Each side of a robot's head ends in a round, lit ear. This part is its coloured rim and holds the lamp.
- Datum: the flat end of the head shell, on the ear's axis. The opening there is at least 91 mm across, and the shell's outer edge lies about 54 mm from the axis. That edge must be hidden. The shell is split through the axis into a front and a back half: the rim is glued to the front one only, and the back one slides off rearward from under it.
- A slotted disc, 98 mm in diameter, closes the ear from outside. It is taped on and prised off to reach the lamp. It is hollow behind: within 25 mm of the axis its underside stands at least 3.5 mm further out than at its edge.
- Lamp: a round board, 50 mm in diameter and 1.6 thick, with two screw holes 38 mm apart. Its plug and lead need 19 mm in front of it, within 25 mm of the axis.
- The lead, 3.5 mm thick, comes from inside the head, with its plug on, which passes an 8 mm hole.
- 200 a year, painted blue.

The rim must hide an edge 54 mm from the axis, so it is 118 mm across and overlaps it by 5 mm. Behind it an 88 mm cup drops 24 mm into the head, with at least 1.5 mm to spare in the opening.

The disc sits in a recess of 98.4 mm, on a ledge 1.5 mm above the shell's end, which gives the tape a flat ring to hold. The raised rim around it protects the disc's edge.

Two 7 mm posts carry the board 17.5 mm below that ledge, which leaves about 16 mm in front of it up to the ledge. The disc's hollow adds 3.5 mm, and the 19.4 mm just clear the plug and lead, so a disc with a flat back would not fit. Their 2.3 mm pilots take thread-forming screws. An 8 mm hole in the cup's floor lies below the board's edge, so the lead and its plug come round to the front.

Rim, cup and posts in one thin-walled piece suit sintered PA12; the cup's walls and floor are 2 mm.

The part in CadQuery (millimetres):

```python
"""Ear ring. The blue ring, and the cup behind it that holds the lamp board, 17.5 under the disc's ledge for its plug and lead."""

import cadquery as cq

BOND = 0.2
EAR_D = 118
EAR_DISC_D = 98
EAR_CUP = (88, 24)
LAMP_BOARD = 50
LAMP_SCREWS = 19
TAPPING_PILOT = 2.3


def turned(*outline):
    """A round body from its half section: radius and height of each corner."""
    return cq.Workplane("XZ").polyline(outline).close().revolve(360, (0, 0, 0), (0, 1, 0))


LAMP_SPOTS = [(-LAMP_SCREWS, 0), (LAMP_SCREWS, 0)]
EAR_LAMP_Z = 8 - EAR_CUP[1]

ring, disc, cup, deep = EAR_D / 2, EAR_DISC_D / 2 + BOND, EAR_CUP[0] / 2, EAR_CUP[1]
ear = turned((0, -deep), (cup, -deep), (cup, 0), (ring, 0), (ring, 1.5), (ring - 2, 3), (disc, 4), (disc, 1.5), (cup - 2, 1.5), (cup - 2, 2 - deep), (0, 2 - deep))
ear = (
    ear.copyWorkplane(cq.Workplane("XY", origin=(0, 0, EAR_LAMP_Z)))
    .pushPoints(LAMP_SPOTS)
    .circle(3.5)
    .extrude(-(deep + EAR_LAMP_Z - 1))
    .pushPoints(LAMP_SPOTS)
    .hole(TAPPING_PILOT, deep)
)
ear = (
    ear.copyWorkplane(cq.Workplane("XY"))
    .pushPoints([(0, -LAMP_BOARD / 2 - 8)])
    .hole(8, deep)  # way for the lead
)

result = ear
```
